- The lower lapping tool of a double-sided machine for 125 mm silicon wafers, to be flat and parallel within 0.003 mm. It turns at 50 rpm.
- Carriers sweep the wafers over radii from 175.5 to 564.5 mm. Single parts up to 300 mm across are lapped too.
- It lies on a turned ring, 364 to 1100 mm across, with a centring spigot of 379.9 mm, 6 mm high. Three upright pins, 20 mm thick and 19 mm high, stand on a 1020 mm circle.
- Working face: 50 mm above that ring.
- Gears turn inside and outside it, 320 and 1160 mm across their tips.
- Loads: 4.1 kN from the upper plate; 1650 N m at most through the pins.
- Water-based alumina slurry, 20 to 30 °C, must reach all the work. The face may wear by 2 mm.
- A crane lifts it off and turns it over.
- 40 a year.

Wafers must run past both edges of the plate, or an unworn ridge would grow there. At 1112 mm across with a 380 mm bore they overrun the rim by 8.5 mm and the bore by 14.5 mm. The 366 mm band still covers a 300 mm part, and the bore fits the spigot.

The plate is cast in ductile iron GJS-600, machined and lapped. Grooves 2 mm wide and 12 mm deep, at 40 mm pitch both ways, spread the slurry and keep 10 mm of depth after 2 mm of wear.

Three blind holes, 20.5 mm wide and 22 mm deep, drop over the pins, so nothing has to be unscrewed. Even one pin alone would press with only 3200 / (20 x 19) = 8.4 N/mm².

The plate weighs about 300 kg. Four M12 threads in the face take eye bolts. They lie in the middle of lands, with 13 mm of iron between them and the nearest grooves. Four M16 threads in the rim serve to turn it over, with 11 mm of iron between them and the groove bottoms.

The model, in CadQuery:

```python
"""Lower plate."""

import cadquery as cq

CRANE_THREAD = 16
PLATE_D = 1112
PLATE_BORE = 380
PLATE_T = 50
SLURRY_GROOVE, SLURRY_GROOVE_DEEP, SLURRY_GROOVE_PITCH, SLURRY_GROOVE_COUNT = 2, 12, 40, 28
RIM_EYES, RIM_EYE_DEEP = (0, 90, 180, 270), 34  # to turn it over
RIM_EYE_Z = (PLATE_T - SLURRY_GROOVE_DEEP) / 2
DRIVE_HOLE = 20.5
DRIVE_HOLE_DEEP = 22
DRIVE_PIN_PCD = 1020
FACE_EYES = [(x, y) for x in (-280, 280) for y in (-280, 280)]
HANDLE_TAPPED = 27
EYE_THREAD = 12

bottom = cq.Workplane("XY")
top = cq.Workplane("XY", origin=(0, 0, PLATE_T))

plate = (
    cq.Workplane("XY")
    .circle(PLATE_D / 2)
    .circle(PLATE_BORE / 2)
    .extrude(PLATE_T)
    .copyWorkplane(bottom)
    .polarArray(DRIVE_PIN_PCD / 2, 45, 360, 3)
    .circle(DRIVE_HOLE / 2)
    .cutBlind(DRIVE_HOLE_DEEP)
    .copyWorkplane(top)
    .pushPoints(FACE_EYES)
    .circle(EYE_THREAD / 2)
    .cutBlind(-HANDLE_TAPPED)
)

rim_eye = (
    cq.Workplane("YZ", origin=(PLATE_D / 2, 0, RIM_EYE_Z))
    .circle(CRANE_THREAD / 2)
    .extrude(-RIM_EYE_DEEP)
)
for angle in RIM_EYES:
    plate = plate.cut(rim_eye.rotate((0, 0, 0), (0, 0, 1), angle))

# slurry grooves
plate = (
    plate.copyWorkplane(top)
    .rarray(SLURRY_GROOVE_PITCH, 1, SLURRY_GROOVE_COUNT, 1)
    .rect(SLURRY_GROOVE, PLATE_D)
    .cutBlind(-SLURRY_GROOVE_DEEP)
    .copyWorkplane(top)
    .rarray(1, SLURRY_GROOVE_PITCH, 1, SLURRY_GROOVE_COUNT)
    .rect(PLATE_D, SLURRY_GROOVE)
    .cutBlind(-SLURRY_GROOVE_DEEP)
)

result = plate
```
